This part holds a crop sprayer's pump and also serves as the head of the strainer in its suction line. The datum is the axis of the pump's round motor, 28 mm across, which is bare for 66 mm. A hanger's flat underside lies 21.5 mm above, with four M3 screws at 5 mm along and 9 mm across, reaching 7 mm below it. The tank begins 27 mm behind. In front, a strainer bowl with an M14 x 1 neck, 7 mm long, screws up from below. Its O-ring seals in a 14.2 mm bore. A mesh thimble, 6 mm across, stands in the bowl. With the bowl screwed home, the thimble's shoulder lies 9.5 mm above the underside of the strainer's head. Its 3 mm spigot, 4 mm long, must find the outlet as the bowl goes on. Hose fittings with M5 threads enter from the left and leave to the right. Pump and rotor weigh 130 g. The liquid is pesticide. 200 a year.

Making the clamp and the strainer head one piece saves a bracket. Because pesticide runs through it, it is acetal, milled from a block 26 mm long.

The motor sits in a 28.1 mm bore, slit below, and an M3 screw through a 16 mm wide ear closes it. The hanger's four threaded holes are drilled 8.6 mm deep, which leaves about 1 mm of wall to the bore.

The bowl's axis is 27 mm in front. Liquid enters from the left and drops through a 2.5 mm hole into the space outside the mesh. It leaves through the mesh, up a 3 mm passage and out to the right. The inlet is 4 mm above the datum and the outlet 12 mm. A 5 mm countersink at the mouth of the passage guides the spigot in, since nobody can see it while turning the bowl.

The part in CadQuery (millimetres):

```python
"""Pump clamp. Slit ring round the pump's motor, along x, with the strainer's head in front."""

import math
import cadquery as cq

SIDES = (1, -1)
M3_HOLE = 3.2
BARB_THREAD = 5  # M5 ports
PORT_DEPTH = 7.5
LEAD_IN = 0.4
ARM_Z = 425
PLATE_T = 2
CLAMP_H = 29
SLIT = 1
BELLY_Z = ARM_Z - CLAMP_H / 2 - PLATE_T
HOOP_SCREW_Y = 9
HANGER = (20, 26, 26)
HANGER_SCREW_X = 5
PASSAGE = 3
PUMP_Z = 361
PUMP_CLAMP_W = 26
PUMP_CLAMP_BORE = 28.1
PUMP_CLAMP_WALL = 3
PUMP_EAR = (16, 26)  # width, and depth below the pump's axis
PUMP_PINCH_Z = -22
PUMP_SCREW_DEPTH = 8.6
STRAINER_Y = -27  # from the pump's axis
STRAINER_HALF = 10
STRAINER_FACE = -14
STRAINER_IN_Z = 4
STRAINER_OUT_Z = 12
STRAINER_DEEP = 10
STRAINER_FEED_X = -5.2
BOWL_THREAD = 14  # M14 x 1
BOWL_NECK = 8
BOWL_GROOVE = (11.8, 2)
BOWL_SEAT = 14.2
MESH_FUNNEL = 5
PUMP_CLAMP_TOP = BELLY_Z - HANGER[2] - PUMP_Z


def tan(degrees):
    return math.tan(math.radians(degrees))


def corners(size):
    return [(sx * size[0] / 2, sy * size[1] / 2) for sx in SIDES for sy in SIDES]


def turned(profile):
    """A round piece about z from its half section of (radius, z)."""
    return cq.Workplane("XZ").polyline(profile).close().revolve(360, (0, 0), (0, 1))


def drilled(at, along, d, depth, tap=0, tap_depth=0, sink=0):
    """What a 118 degree drill takes away, and the tap or the countersink after it."""
    if tap:
        mouth = [(tap / 2, 0), (tap / 2, tap_depth), (d / 2, tap_depth)]
    elif sink:
        mouth = [(sink / 2, 0), (d / 2, (sink - d) / 2)]
    else:
        mouth = [(d / 2, 0)]
    piece = turned([(0, 0), *mouth, (d / 2, depth), (0, depth + d / 2 / tan(59))])
    return piece.val().moved(cq.Plane(origin=at, normal=along).location)


def barb_port(at, along):
    return drilled(at, along, 4.2, PORT_DEPTH, BARB_THREAD, PORT_DEPTH - 1.5)


HANGER_HOLES = corners((2 * HANGER_SCREW_X, 2 * HOOP_SCREW_Y))

half = PUMP_CLAMP_W / 2
wall, front, (ear, depth) = PUMP_CLAMP_BORE / 2 + PUMP_CLAMP_WALL, STRAINER_Y - STRAINER_HALF, PUMP_EAR
outline = [
    (wall - 3, PUMP_CLAMP_TOP),
    (front + 4, PUMP_CLAMP_TOP),
    (front, PUMP_CLAMP_TOP - 4),
    (front, STRAINER_FACE),
    (-14, STRAINER_FACE),
    (-ear / 2, -17.5),
    (-ear / 2, -depth),
    (ear / 2, -depth),
    (ear / 2, -wall),
    (wall, -7),
    (wall, 9),
]

clamp = (
    cq.Workplane("YZ")
    .polyline(outline)
    .close()
    .extrude(half, both=True)
    .edges("|X")
    .edges(cq.selectors.BoxSelector((-1, -ear / 2 - 0.5, -18), (1, ear / 2 + 0.5, -16.5)))
    .fillet(3.5)
)
clamp = clamp.cut(cq.Workplane("YZ").circle(PUMP_CLAMP_BORE / 2).extrude(half, both=True))
clamp = clamp.faces(">X").edges(cq.selectors.RadiusNthSelector(-1)).chamfer(LEAD_IN)
clamp = clamp.cut(cq.Workplane("XY").box(PUMP_CLAMP_W, SLIT, depth).translate((0, 0, -depth / 2)))

for x, y in HANGER_HOLES:
    clamp = clamp.cut(drilled((x, y, PUMP_CLAMP_TOP), (0, 0, -1), 2.5, PUMP_SCREW_DEPTH, 3, PUMP_SCREW_DEPTH - 0.8))

pinch = cq.Workplane("XZ", origin=(0, 0, PUMP_PINCH_Z))
clamp = clamp.cut(pinch.circle(M3_HOLE / 2).extrude(-(ear / 2 + 2)))
clamp = clamp.cut(pinch.circle(1.5).extrude(ear / 2 + 2))

# the bowl's seat and the passages
bowl = turned([
    (0, 0),
    (BOWL_SEAT / 2 + LEAD_IN, 0),
    (BOWL_SEAT / 2, LEAD_IN),
    (BOWL_SEAT / 2, BOWL_GROOVE[1]),
    (BOWL_THREAD / 2, BOWL_GROOVE[1]),
    (BOWL_THREAD / 2, BOWL_NECK + 0.5),
    (BOWL_THREAD / 2 - 0.5, BOWL_NECK + 0.5),
    (BOWL_THREAD / 2 - 0.5, STRAINER_DEEP),
    (0, STRAINER_DEEP),
])
clamp = (
    clamp.cut(bowl.translate((0, STRAINER_Y, STRAINER_FACE)))
    .cut(drilled((0, STRAINER_Y, STRAINER_FACE + STRAINER_DEEP), (0, 0, 1), PASSAGE, STRAINER_OUT_Z - STRAINER_FACE - STRAINER_DEEP, sink=MESH_FUNNEL))
    .cut(drilled((STRAINER_FEED_X, STRAINER_Y, STRAINER_FACE), (0, 0, 1), 2.5, STRAINER_IN_Z - STRAINER_FACE))
    .cut(barb_port((-half, STRAINER_Y, STRAINER_IN_Z), (1, 0, 0)))
    .cut(barb_port((half, STRAINER_Y, STRAINER_OUT_Z), (-1, 0, 0)))
    .cut(drilled((half, STRAINER_Y, STRAINER_OUT_Z), (-1, 0, 0), 2.5, half))
)

result = clamp
```
